A walking robot carries a soft lithium pack, 100 x 30 x 42 mm and 265 g, which a helper pulls out sideways without tools. This part holds and protects it. Datum: middle of the pack's underside, x toward the closed end, y back, z up.

- Below: a metal bed at z -2.5, 118.4 long between its end steps, with M2.5 threads at (±55.5, ±10).
- Behind: a plate at y 22, open from z 9.5 to 32.5 all along the part. Two nuts on it, at x -9 and 14 and z 38.5, stand forward to y 18.
- In front: a tray at y -18, from x -42 onward.
- Foam, 1 mm thick, lines both long walls and the closed end.
- Two hook-and-loop straps, 25 wide and 1.5 thick, close the mouth at x -50. They must stay on the part when open.
- Falls load the pack with five times its weight, 13 N, in any direction.
- Indoor use; five a year, with no money for tooling.

Five thin walls with strap bars and feet in one piece would need a mould or many folds. For five a year I print it in PA12 powder. Walls of 1.5 mm put the front at y -17.7, just clear of the tray.

Inside it is 32.4 mm wide: the pack, two foam linings and 0.2 mm of play on each side. The height of 43 mm leaves 1 mm over the pack. The mouth flares and the roof has a lead-in, so that the pack finds its way.

Each jamb has a bar of 4.5 x 2.5 mm beside a slot 26 mm high, round which a strap stays for good. Three ribs reach back to 0.2 mm from the rear plate, which supports the thin wall in a fall.

The feet make it 118 mm long, so the bed holds it endwise. Countersunk holes fix the mouth's end. The far end has slots, 4 mm long for a 2.5 mm screw, which take up the print's shrinkage.

The part in CadQuery (millimetres):

```python
"""Battery sleeve. Walls the soft pack in on five sides; ribs lean it on the back plate, and each jamb of its mouth has a bar for a strap."""

import cadquery as cq

M25 = 2.5
SINK = 2.24  # a countersunk head, in thread diameters
ROOM = 0.2  # play on each side of the pack, and behind the ribs
RIM = 0.5
PAD = 1
CAGE_Y = 26.5
BATTERY = (100, 30, 42)
BATTERY_Y = 4.5
SLEEVE_WALL, SLEEVE_FOOT, SLEEVE_END, SLEEVE_ROOF, SLEEVE_MOUTH, SLEEVE_RIBS = 1.5, 2.5, 59, -46, 12, (-28, 0, 28)
SLEEVE_HALF, SLEEVE_H = BATTERY[1] / 2 + PAD + ROOM, BATTERY[2] + 1  # inside
SLEEVE_SCREWS, SLEEVE_HOLE, SLEEVE_SLOT = (111, 20), 2.9, 4  # countersunk at the mouth; slots at the closed end take up the print's shrinkage
STRAP_W = 25
STRAP_T = 1.5
STRAP_Z = 17
STRAP_BAR, STRAP_SLOT = (4.5, 2.5), 2
BAR_IN = BATTERY[1] / 2 + ROOM + STRAP_T
BAR_OUT, JAMB = BAR_IN + STRAP_BAR[1], STRAP_BAR[0] + STRAP_SLOT + 1


def grid(pitch):
    return [(i * pitch[0] / 2, j * pitch[1] / 2) for i in (-1, 1) for j in (-1, 1)]


def span(x, y, z):
    """A box from x[0] to x[1], from y[0] to y[1] and from z[0] to z[1]."""
    size = [abs(b - a) for a, b in (x, y, z)]
    return cq.Workplane("XY").box(*size).translate((sum(x) / 2, sum(y) / 2, sum(z) / 2))


SLEEVE_SINKS, SLEEVE_SLOTS = grid(SLEEVE_SCREWS)[:2], grid(SLEEVE_SCREWS)[2:]

end, outside, top = BATTERY[0] / 2, SLEEVE_HALF + SLEEVE_WALL, SLEEVE_H + SLEEVE_WALL
flare = 2 * RIM

sleeve = span((-end, end + PAD + SLEEVE_WALL), (-outside, outside), (-SLEEVE_WALL, top))
for side in (-1, 1):
    sleeve = sleeve.union(
        span((side * SLEEVE_END, side * (SLEEVE_END - SLEEVE_MOUTH)), (-outside, outside), (-SLEEVE_FOOT, 0))
    )
sleeve = sleeve.union(span((-end, JAMB - end), (-BAR_OUT, BAR_OUT), (-SLEEVE_WALL, top)))

side = [(-SLEEVE_END, BAR_IN), (JAMB - flare - end, BAR_IN), (JAMB - end, SLEEVE_HALF), (end + PAD, SLEEVE_HALF)]
room = cq.Workplane("XY").polyline(side + [(x, -y) for x, y in side[::-1]]).close().extrude(top)
# the roof is cut back, and has a lead-in
roof = (
    cq.Workplane("XZ")
    .polyline([(-SLEEVE_END, 0), (SLEEVE_END, 0), (SLEEVE_END, SLEEVE_H), (SLEEVE_ROOF + flare, SLEEVE_H),
               (SLEEVE_ROOF, SLEEVE_H + RIM), (SLEEVE_ROOF, top), (-SLEEVE_END, top)])
    .close()
    .extrude(BAR_OUT, both=True)
)
sleeve = sleeve.cut(room.intersect(roof))

sleeve = sleeve.cut(
    cq.Workplane("XY")
    .box(STRAP_SLOT, 2 * BAR_OUT, STRAP_W + 2 * RIM)
    .translate((STRAP_BAR[0] + STRAP_SLOT / 2 - end, 0, STRAP_Z))
)

for x in SLEEVE_RIBS:
    sleeve = sleeve.union(
        span((x - SLEEVE_WALL, x + SLEEVE_WALL), (outside, CAGE_Y - ROOM - BATTERY_Y), (-SLEEVE_WALL, top))
    )

result = (
    sleeve.copyWorkplane(cq.Workplane("XY"))
    .pushPoints(SLEEVE_SINKS)
    .cskHole(SLEEVE_HOLE, SINK * M25, 90)
    .copyWorkplane(cq.Workplane("XY"))
    .pushPoints(SLEEVE_SLOTS)
    .slot2D(SLEEVE_SLOT, SLEEVE_HOLE)
    .cutBlind(-SLEEVE_FOOT)
)
```
